- The operator's lever on a three-pole 80 A breaker. It switches, resets and shows the state by its position.
- Datum: pivot axis, handle upright; x toward "on", z outward.
- Swing: 14.5° toward "on", 15° back.
- Steel yoke below, live at up to 400 V: flat top at z 34, from x -11 to 7.5, 23.8 mm wide, with a 2.4 mm hole at x 1.5 for a countersunk ST2.2 x 9.5 tapping screw, driven from below.
- Spring anchor pin on the yoke: 2.5 mm thick, 18 mm long, at x -3. Spring eyes of 1.5 mm wire pass over it at y ±6.75.
- Cover window: 33 x 15 mm, its front edge at z 42.5. It must stay closed in every position.
- Room: the cover's hollow has a 41.25 mm radius over the skirt, where it is 18.3 mm wide, and a 37.25 mm radius over the wings, where it is 28 mm wide. Under the wings, the frame's sides reach 32 mm from the pivot.
- Depth limit: z 71.5.
- Hand force: 60 N switching, 100 N resetting; it must survive a 120 N shove.
- 10,000 operations; 100,000 handles a year.

The yoke under the hand is live, so the handle must insulate as well as push. It is compression moulded in BMC, parted at the ends of the skirt.

The knob reaches 58.7 mm from the pivot. At its root it is about 10.3 x 12.5 mm. A 120 N shove bends it there with 120 x 17.7 = 2,120 N·mm, or about 10 MPa, which BMC stands several times over.

A curved skirt of 41 mm radius, 2 mm thick, closes the window. It reaches 27.5 mm each way, so at full swing it still laps the window's end by over 2 mm. Lower wings, 1.8 mm thick, roof the yoke's sides.

The saddle takes the yoke with about 0.11 mm of play at each end and reaches 1.2 mm down its edges, so the one screw does not locate the handle alone. Slots in the saddle clear the anchor pin and the spring eyes. Over the eyes they thin the skirt to 1.55 mm, the least BMC between live steel and a finger in the window.

The model, in FreeCAD:

```python
"""Handle."""

import FreeCAD as App
import Part
from FreeCAD import Vector
from math import radians, tan

WINDOW_Y = 7.5
PITCH = 30
BOTH = (-1, 1)
DRAFT = 0.6
ROOM_HALF = 14.3
DRUM_R = 41
KNOB = ((5.3, 6.3, 39.5), (3.6, 5.6, 58.7))  # half length, half width and radius at root and top
SKIRT_X, SKIRT_Z, SKIRT_T, WING_X, WING_R, WING_T = 27.5, 29.8, 2, 19.2, 37, 1.8
SKIRT = ((8.9, DRUM_R), (9.3, WING_R + 1.5), (10.8, WING_R), (13.6, WING_R), (13.8, 25))  # half width and radius; the wings roof the live yoke
SPRING_Y = 6.75
KNEE_HALF, SEAT_D, ANCHOR_X = 9, 2.5, -3  # pins of the main springs
YOKE_T = 1.2
YOKE_TOP = 34
YOKE_X = (-11, 7.5)
FRAME_HALF = 12
PLAY = 0.1

MAIN_WIRE = 1.5
HOOK_SLOT = (8.4, 2)  # each spring's eye comes up through the yoke to the anchor pin
SINK_X = 1.5


def frustum(low, high):
    """A solid between two level rectangles (x0, x1, y0, y1, z)."""
    ax0, ax1, ay0, ay1, az = low
    bx0, bx1, by0, by1, bz = high
    # a wedge tapers along y, so it is drawn lying down and then stood up
    wedge = Part.makeWedge(ax0, az, -ay1, -by1, bx0, ax1, bz, -ay0, -by0, bx1)
    return wedge.rotated(Vector(0, 0, 0), Vector(1, 0, 0), 90)


def block(xs, ys, z0, z1):
    """A drafted block from z0 toward z1, on both sides of the middle plane."""
    d = abs(z1 - z0) * tan(radians(DRAFT))

    def side(y0, y1):
        root = (xs[0], xs[1], y0, y1, z0)
        tip = (xs[0] + d, xs[1] - d, y0 + d, y1 - d, z1)
        return frustum(root, tip) if z1 > z0 else frustum(tip, root)

    solid = side(ys[0], ys[1])
    if ys[0] > 0:
        return solid.fuse(side(-ys[1], -ys[0]))
    return solid


def cone(x, y, d, z0, z1):
    h = z1 - z0
    return Part.makeCone(d / 2, d / 2 - h * tan(radians(DRAFT)), h, Vector(x, y, z0))


def span(middle, half):
    return middle - half, middle + half


def drum():
    half = [*SKIRT, (ROOM_HALF, 0)]
    points = [Vector(0, s * y, -r) for s in BOTH for y, r in half[::s]]
    profile = Part.Face(Part.makePolygon(points + points[:1]))
    return profile.revolve(Vector(0, 0, 0), Vector(0, 1, 0), 360)


def cylinder(radius):
    """A cylinder along y, centred on the origin."""
    solid = Part.makeCylinder(radius, PITCH, Vector(0, 0, -PITCH / 2))
    return solid.rotated(Vector(0, 0, 0), Vector(1, 0, 0), 90)


def handle_body():
    knob = frustum(*[(-x, x, -y, y, z) for x, y, z in KNOB])
    knob = knob.makeFillet(0.8, [e for e in knob.Edges if e.CenterOfMass.z > KNOB[0][2] + 0.1])
    body = drum().common(block(span(0, SKIRT_X), span(0, PITCH), SKIRT_Z, DRUM_R + 1))
    for end in BOTH:
        body = body.cut(block(sorted((end * WING_X, end * DRUM_R)), (SKIRT[1][0] - 0.1, PITCH), DRUM_R, SKIRT_Z - 1))
    return body.fuse(knob).removeSplitter()


hollow = cylinder(DRUM_R - SKIRT_T)
hollow = hollow.common(block(span(0, DRUM_R), span(0, WINDOW_Y), SKIRT_Z - 1, DRUM_R))
hollow = hollow.fuse(cylinder(WING_R - WING_T)).removeSplitter()
hollow = hollow.cut(block((YOKE_X[0] - 1.6, YOKE_X[1] + 1.6), span(0, PITCH), DRUM_R, YOKE_TOP - YOKE_T))  # saddle on the yoke
for room in (
    block((YOKE_X[0] - 0.15, YOKE_X[1] + 0.15), span(0, FRAME_HALF + PLAY), SKIRT_Z, YOKE_TOP),
    block(span(ANCHOR_X, SEAT_D / 2 + PLAY), span(0, KNEE_HALF + 0.2), YOKE_TOP, YOKE_TOP + SEAT_D + PLAY),
    block(span(ANCHOR_X, HOOK_SLOT[0] / 2), span(SPRING_Y, HOOK_SLOT[1] / 2), YOKE_TOP, YOKE_TOP + SEAT_D + MAIN_WIRE + 0.8),
):
    hollow = hollow.fuse(room).removeSplitter()

handle = handle_body().cut(hollow)
handle = handle.cut(cone(SINK_X, 0, 1.9, YOKE_TOP, YOKE_TOP + 9))

result = handle.removeSplitter()
Part.show(result)
```
